- Design the conductor that links the two copper end rings of an induction motor's rotor, through a slot in its steel core.
- Core: 60 mm long, measured from its front face. It has 14 closed round slots of 3.3 mm on a 32.8 mm circle. Each slot twists evenly by 20° around the axis from one end to the other.
- End rings: their flat joint faces lie square to the axis, 3 mm beyond each end of the core. They reach from 29.9 to 37 mm diameter, and the joint must carry current.
- Duty: the field turns at 12,000 rpm and the loaded rotor must keep at least 10,500. Resistance makes the rotor lag and heat up, and no cooling air reaches it.
- Assembly: the part is pushed in from one end.
- Volume: 21,000 a year.

Low resistance matters most, because heat made in this rotor has no air to carry it off. Copper ETP gives 1.72e-8 × 0.0663 / 7.07e-6 = 0.16 milliohm a bar. Pure aluminium of the same size would have about 1.6 times that.

The bar is straight, so that it can be sawn from round stock and pushed in. In a slot twisted by 20°, a straight line runs 0.25 mm nearer the axis at mid-length than at the ends. A 3 mm bar leaves 0.3 mm of play in the 3.3 slot and goes in; a 3.1 mm bar would bind.

Lying in its slot, the bar leans 5.5°. Both ends are sawn at that angle and so lie flat on the rings for brazing. Square ends would leave a wedge-shaped gap of 3 × tan 5.5° = 0.29 mm, too wide to braze well. Between the rings are 60 + 2 × 3 = 66 mm, or 66.3 along the bar.

CAD program (build123d, mm):

```python
"""Rotor bar, drawn along its own axis (z) about its middle, which lies 30 mm behind the core's front face and 16.27 mm from the rotor's axis."""

import math
from build123d import *

CORE_L = 60
STATOR_BORE = 38
AIR_GAP = 0.3
ROTOR_D = STATOR_BORE - 2 * AIR_GAP
SLOTS = 18
BAR_D = 3
BAR_PCD = 32.8
BAR_OUT = 3
SKEW = 360 / SLOTS  # one stator slot
BAR_R = BAR_PCD / (1 + 1 / math.cos(math.radians(SKEW / 2)))  # from the rotor's axis to the bar's middle: the bar strays inwards there as far as it strays outwards at the core's ends
BAR_LEAN = math.degrees(math.atan(2 * BAR_R * math.tan(math.radians(SKEW / 2)) / CORE_L))

with BuildPart() as bar:
    Cylinder(BAR_D / 2, 2 * CORE_L)
    Box(ROTOR_D, ROTOR_D, CORE_L + 2 * BAR_OUT, rotation=(BAR_LEAN, 0, 0), mode=Mode.INTERSECT)

result = bar.part
```
